A motor pinion of 17 teeth, module 1, drives this gear wheel, which must slow it 5.7 times on an axis 57 mm away; 20 wheels are needed a year. Taking the collar on its shaft as datum, the shaft's 12.02 mm seat lies inboard of it, with a 4 mm key 10 long, centred 6 mm inboard and standing 1.5 mm proud; the pinion reaches from 11 mm inboard to 1 outboard, the housing's floor lies 12 inboard, another shaft's head 2 outboard, and the housing's wall 51.5 mm from the axis. It runs in grease at 342 rpm and carries at most 6.5 N·m.

The ratio and the centres give 97 teeth, 99 mm over the tips, which leaves 51.5 - 49.5 = 2 mm to the housing's wall. The wheel is 10 mm wide, so the pinion overlaps it by 1 mm at both sides and 2 mm stays free to the floor and to the shaft's head.

The tooth load is only 6.5 / 0.0485 = 134 N. Six 24 mm holes can therefore go through the web and save about 0.21 kg of steel. They leave 6 mm under the teeth and 5 mm between neighbours.

The blank is turned from 42CrMo4, drilled and broached, then hobbed, hardened and ground. The bore is a press fit, with a keyway 1.8 mm deep that clears the key's top by 0.3. One end of the bore has a 0.5 mm chamfer: that end goes on first and clears the corner at the collar.

The part in CadQuery (millimetres):

```python
"""First wheel. z = 0 is its inboard face; z points outboard, and the face at z = 10 lies on the shaft's collar."""

import math
import cadquery as cq

SLIP = 0.04
LEAD_IN = 0.5
MODULE = 1
WHEEL_TEETH = 97
BACKLASH = 0.06
FIRST_L = 10
FIRST_BORE = 12
FIRST_KEY = (4, 10, 2.5, 1.8)
LIGHTENING, LIGHTENING_D, LIGHTENING_PCD = 6, 24, 58


def gear_section(teeth):
    """Involute teeth, 20 degrees; the first stands on the x axis."""
    pitch = MODULE * teeth / 2
    base, tip, root = pitch * math.cos(math.radians(20)), pitch + MODULE, pitch - 1.25 * MODULE
    involute = lambda r: math.tan(a := math.acos(base / r)) - a
    half = lambda r: (math.pi * MODULE / 2 - BACKLASH) / (2 * pitch) + involute(pitch) - involute(r)
    polar = lambda r, a: (r * math.cos(a), r * math.sin(a))
    middle = root + (tip - root) * 0.4
    step = 2 * math.pi / teeth
    section = cq.Workplane("XY").moveTo(*polar(root, -half(root)))
    for k in range(teeth):
        a = k * step
        if k:
            section = section.lineTo(*polar(root, a - half(root)))
        section = (
            section.threePointArc(polar(middle, a - half(middle)), polar(tip, a - half(tip)))
            .lineTo(*polar(tip, a + half(tip)))
            .threePointArc(polar(middle, a + half(middle)), polar(root, a + half(root)))
        )
    return section.close()


def keyed_bore(d, key, length):
    keyway = cq.Workplane("XY").box(d / 2 + key[3], key[0] + SLIP, length, centered=(False, True, False))
    return cq.Workplane("XY").circle(d / 2).extrude(length).union(keyway)


width = FIRST_L
bore = FIRST_BORE
key = FIRST_KEY

lightening = (
    cq.Workplane("XY")
    .polarArray(LIGHTENING_PCD / 2, 30, 360, LIGHTENING)
    .circle(LIGHTENING_D / 2)
    .extrude(width)
)
lead_in = cq.Solid.makeCone(bore / 2, bore / 2 + LEAD_IN, LEAD_IN, pnt=cq.Vector(0, 0, width - LEAD_IN))

wheel = (
    gear_section(WHEEL_TEETH)
    .extrude(width)
    .cut(keyed_bore(bore, key, width))
    .cut(lightening)
    .cut(cq.Workplane(obj=lead_in))
)

result = wheel
```
